This is the first member of an arm that carries a wheel along the side of a pallet load. It starts on a level steel lever, 12.7 mm thick, that turns about an upright pivot. The lever offers a flat top from the pivot's hub, 38 mm across, out to 80 mm from the pivot's axis, and is 48 mm wide or more there.

Your member runs level and straight outward. The next one, which will be cut from whatever section you choose, rises from it at 75 degrees. Their centre lines meet 345 mm from the pivot's axis.

On its way out the arm swings through a gap in the cart's side. Measured from the lever's top, the gap reaches from 7 mm below to 41 mm above. The wheel sits 580 mm from the pivot. Allow for a knock of 500 N on it, level and square to the arm. We build 150 a year.

The gap decides the section. With 41 mm above the lever's top, a 38.1 mm square tube lying on the lever passes with 3 mm to spare. Square tube also lies flat on the lever for welding and mitres cleanly to the next member.

The knock bends the tube most where the lever ends, 500 mm from the wheel: 500 N give 250 Nm. With a 2.1 mm wall and rounded corners the section modulus is about 3,250 mm³, so the stress is about 77 MPa in S235.

The tube begins 22 mm from the pivot's axis, 3 mm clear of the hub, and so lies on the lever for 58 mm. The lever is about 5 mm wider on each side at its end, and more further in, which leaves a ledge for the welds.

The outer end is sawn at 37.5 degrees, half of the 75, so that both members meet with the same outline. Along its centre line the piece is 323 mm long. The arm is powder coated once it is welded.

The part in build123d (millimetres):

```python
"""Feeler root.

The origin lies on the tube's centre line at its inner end, 22 mm from the pivot's axis and 19.05 mm above the lever's top; x runs outward and y up.
"""

import math
from build123d import *

TUBE, TUBE_WALL, TUBE_CORNER = 38.1, 2.1, 4  # square tube: side, wall and outside corner radius
PIVOT_U = 271
PIVOT_Z = 174
FOOT_RISE, TAIL, POST_U, CRANK_Z, CRANK_LEAN, STEM_U, TILLER_TOP = 35, 23, 330, 630, 30, 223, 1166
ELBOW_Z = PIVOT_Z + (POST_U - PIVOT_U) * math.tan(math.radians(FOOT_RISE))
STEM_Z = CRANK_Z + (POST_U - STEM_U) / math.tan(math.radians(CRANK_LEAN))
FEELER_REACH = 580
ROOT_AT = 22
FEELER_LOW, FEELER_HIGH, RISER_AT, RISER_ANGLE, ARM_PAST = 188, 339, 345, 75, 28
RISER_RUN = (FEELER_HIGH - FEELER_LOW) / math.tan(math.radians(RISER_ANGLE))


def tan(degrees):
    return math.tan(math.radians(degrees))


CRANK_LONG = math.hypot(POST_U - STEM_U, STEM_Z - CRANK_Z)
MITRED = {
    "tiller_foot": (TAIL + math.hypot(POST_U - PIVOT_U, ELBOW_Z - PIVOT_Z), 0, (FOOT_RISE - 90) / 2),
    "tiller_post": (CRANK_Z - ELBOW_Z, (90 - FOOT_RISE) / 2, -CRANK_LEAN / 2),
    "tiller_crank": (CRANK_LONG, CRANK_LEAN / 2, CRANK_LEAN / 2),
    "tiller_stem": (TILLER_TOP - STEM_Z, -CRANK_LEAN / 2, 0),
    "feeler_root": (RISER_AT - ROOT_AT, 0, -RISER_ANGLE / 2),
    "feeler_riser": (math.hypot(RISER_RUN, FEELER_HIGH - FEELER_LOW), RISER_ANGLE / 2, RISER_ANGLE / 2),
    "feeler_head": (FEELER_REACH + ARM_PAST - RISER_AT - RISER_RUN, -RISER_ANGLE / 2, 0),
}
name = "feeler_root"
solid = False

long, start, end = MITRED[name]
with BuildPart() as p:
    with BuildSketch(Plane.YZ.offset(-TUBE)):
        if solid:
            Rectangle(TUBE, TUBE)
        else:
            RectangleRounded(TUBE, TUBE, TUBE_CORNER)
            RectangleRounded(TUBE - 2 * TUBE_WALL, TUBE - 2 * TUBE_WALL, TUBE_CORNER - TUBE_WALL, mode=Mode.SUBTRACT)
    extrude(amount=long + 2 * TUBE)
    split(bisect_by=Plane((0, 0, 0), z_dir=(1, -tan(start), 0)), keep=Keep.TOP)
    split(bisect_by=Plane((long, 0, 0), z_dir=(1, -tan(end), 0)), keep=Keep.BOTTOM)

result = p.part
```
